We supply a starter nest with each dispensing robot, 300 a year, to hold eight small parts while glue goes into them. Each part is a plate 25.8 x 7.3 mm with 2 mm corners, 3.5 mm thick; on it stands a small cup whose floor is 4 mm above the part's underside. The needle comes straight down, and can't go lower than 11 mm above the robot's table. The table is 10 mm thick, 100 mm fore and aft by 148 mm across, and has two holes 104 mm apart across its width, of 3.1 and 4.1 mm. The nest must lift off without tools and go back the same way round. Parts are dropped in by hand.

The needle's lowest point is 11 mm, so the nest has to lift the parts. At 18 mm thick with pockets 4 mm deep, it holds the cup floors 18 mm above the table, well inside the needle's reach.

Phenolic laminate mills cleanly and is kinder than metal to a needle that comes down in the wrong place. The block is 36 x 118 mm, cut in two set-ups.

The eight pockets are 26 x 7.5 mm, which gives each part 0.2 mm of play. At 11.8 mm pitch, 4.3 mm walls stay between them. The pocket corners have a 1.75 mm radius, so the part's 2 mm corners don't bind.

Two pins, one of 3 mm and one of 4 mm, are pressed through the full thickness outside the row of pockets. The thick one won't enter the small hole, so the nest can't go on backwards.

CAD program (CadQuery, mm):

```python
"""Fixture. Its two pins drop into the table; they differ in size, so that it goes on one way only."""

import cadquery as cq

LEAD_IN = 0.5
FIXTURE = (36, 118, 18)
FIXTURE_PINS = {3: (5, -52), 4: (5, 52)}  # by diameter
POCKET = (26, 7.5, 4)
POCKET_X = -2
POCKETS_Y = [11.8 * (3.5 - k) for k in range(8)]  # from left to right

pockets = (
    cq.Workplane("XY", origin=(0, 0, FIXTURE[2]))
    .pushPoints([(POCKET_X, y) for y in POCKETS_Y])
    .rect(*POCKET[:2])
    .extrude(-POCKET[2])
    .edges("|Z")
    .fillet(1.75)
)

result = (
    cq.Workplane("XY")
    .rect(*FIXTURE[:2])
    .extrude(FIXTURE[2])
    .edges("|Z")
    .fillet(1.5)
    .cut(pockets)
)

for d, spot in FIXTURE_PINS.items():
    bore = d - 0.03  # ISO 2338 pins, pressed
    result = (
        result.faces(">Z")
        .workplane(origin=(0, 0, 0))
        .pushPoints([spot])
        .cskHole(bore, bore + 2 * LEAD_IN, 90)
    )
```
